Please design the cover for the ends of the robot's long ball screw. The same part serves both ends, 80 a year.

Datum is the outer face of the 4 mm end plate, on the screw's axis. The plate has a 28.3 mm hole, with a 28 mm bearing seat behind it. At the drive end, the outer ring of a bearing pair lies 7.0 mm below datum and must be clamped through a shim, 0.1 to 0.3 mm thick. The lock nut there is 20 mm across and stands 1 mm proud of datum; the shaft's end stands 3 mm proud. At the other end the bearing lies 12 mm below datum and must stay free to move.

Two M5 threads in the block behind the plate lie 29 mm either side of the axis. The nearest screw heads begin 52 mm from it. Screw thrust peaks at 650 N. Rain and dust must stay out.

One shape can clamp at one end and leave the other free, because the bearings lie at different depths. The spigot is 6.8 mm long: at the drive end that leaves 0.2 mm for the fitted shim, at the other it stops 5.2 mm short of the bearing.

The spigot is 27.95 mm across, to centre in the 28 mm seat. A 22.5 mm recess clears the turning lock nut by 1.25 mm all round. It goes 5 mm past datum, 2 mm beyond the shaft's end, and leaves a closed 3 mm wall against rain. A dry flange would let water in round it: it meets the plate metal to metal, and at the drive end a shim that clamps holds it a few hundredths of a millimetre off. So at each end the flange and both screw heads are bedded in neutral-cure silicone sealant, after the shim has been chosen dry. The ring of sealant lies outside the screw holes, where 40 - 29 - 2.75 leaves 8.25 mm of flange, well away from the bearing. The screws are tightened while it is wet, so that it fills the gap and doesn't widen it. Whoever opens the cap later cleans both faces and seals them afresh.

The flange is 8 mm thick and 80 mm across. It covers both screws with metal to spare and stays 12 mm inside the neighbouring screw heads. Countersunk M5 heads lie flush. It is a round part in 6061, turned in two chuckings; only the screw holes need the mill.

The model, in CadQuery:

```python
"""Bearing cap."""

import cadquery as cq

SIDES = (-1, 1)  # either side of the axis
CLEAR = {3: 3.4, 4: 4.5, 5: 5.5, 6: 6.6, 8: 9, 10: 11}  # ISO 273 medium
SINK = 2.24  # ISO 10642 head, in diameters
LEAD_IN = 0.5
END_Y, PLATE_T = 746, 4
X_FIXED = 727
CAP_D, CAP_T, CAP_SCREW, CAP_RECESS = 80, 8, 29, 22.5
X_BEARING = (12, 28, 8)
SHIM = 0.2  # chosen to fit, so that the thrust bearings are clamped

CAP_SPIGOT = END_Y + PLATE_T - X_FIXED - 2 * X_BEARING[2] - SHIM

r = (X_BEARING[1] - 0.05) / 2
cap = (  # flange and screw heads are bedded in silicone sealant, against rain
    cq.Workplane("XZ")
    .polyline([
        (CAP_RECESS / 2, -CAP_SPIGOT),
        (r - LEAD_IN, -CAP_SPIGOT),
        (r, LEAD_IN - CAP_SPIGOT),
        (r, 0),
        (CAP_D / 2, 0),
        (CAP_D / 2, CAP_T - 2),
        (CAP_D / 2 - 2, CAP_T),
        (0, CAP_T),
        (0, CAP_T - 3),
        (CAP_RECESS / 2, CAP_T - 3),
    ])
    .close()
    .revolve(360, (0, 0), (0, 1))
    .faces(">Z")
    .workplane(origin=(0, 0, CAP_T))
    .pushPoints([(s * CAP_SCREW, 0) for s in SIDES])
    .cskHole(CLEAR[5], SINK * 5, 90)
)

result = cap
```
